Under each row of magnets in a servo motor lies an iron core that closes the magnetic circuit and passes torque to the shaft. Six magnets, 22.4 mm long and 13.6 mm wide across their flat backs, surround it with those backs 12.05 mm from the axis, including 0.05 mm of glue; the shaft seat through its middle is 17.04 h5. Four cores stand end to end over 90 mm, each turned 5° from the last to cancel cogging, and together carry 9.5 N m at peak, which makes 4,000 cores a year.

Six flat magnet backs, 24 mm apart across the axis, match a standard bright hexagon bar. Each core is 22.5 mm of C45 bar, sawn, faced and bored. The drawn flats seat the magnets without milling and fix their angles.

The bore is 17 H6, giving 0.021 to 0.040 mm of interference on the shaft, so the core goes on hot. Treated as a 24 mm round ring, the loosest fit presses with about 63 MPa and holds some 60 N m at a friction of 0.1. A quarter of 9.5 N m is far below that, and no key cuts the iron.

The 5° step comes from two blind holes for 2 mm pins, one in each end, at 11 mm radius and 2.5° either side of a corner. There the wall is thickest. The step comes out the same whichever way round the core is fitted, so all four are one part.

The model, in CadQuery:

```python
"""Rotor core. The iron under one row of magnets. Its two pin holes lie one step of skew apart, whichever way round it goes on."""

import math
import cadquery as cq

CHAMFER = 0.5
SHEET, SHEETS = 0.5, 180
STACK = SHEET * SHEETS
SLOTS, POLES = 18, 6
SLOT_PITCH = 360 / SLOTS
CORE_AF = 24
CORE_BORE = 17
MAGNET_ROWS = 4
MAGNET_L = STACK / MAGNET_ROWS
ROW_SKEW = SLOT_PITCH / MAGNET_ROWS
CORE_PIN_R = 11
CORE_PIN_HOLE = 2.1
CORE_PIN_DEEP = 3.5


def polar(r, angle):
    return r * math.cos(math.radians(angle)), r * math.sin(math.radians(angle))


CORE_PIN_FRONT, CORE_PIN_REAR = (polar(CORE_PIN_R, side * ROW_SKEW / 2) for side in (-1, 1))


def blind_hole(core, depth):
    """A blind hole below z = 0, with the point of a 140 degree drill. The pin holes are neither tapped nor reamed."""
    point = core / 2 * math.tan(math.radians(20))
    return (
        cq.Workplane("XZ")
        .polyline([(0, 0), (core / 2, 0), (core / 2, -depth), (0, -depth - point)])
        .close()
        .revolve(360, (0, 0, 0), (0, 1, 0))
    )


pin_hole = blind_hole(CORE_PIN_HOLE, CORE_PIN_DEEP)
core = (
    cq.Workplane("XY")
    .polygon(POLES, CORE_AF / math.cos(math.pi / POLES))
    .circle(CORE_BORE / 2)
    .extrude(MAGNET_L)
    .edges("%CIRCLE")
    .chamfer(CHAMFER)
    .cut(pin_hole.translate((*CORE_PIN_FRONT, MAGNET_L)))
    .cut(pin_hole.rotate((0, 0, 0), (1, 0, 0), 180).translate((*CORE_PIN_REAR, 0)))
)

result = core
```
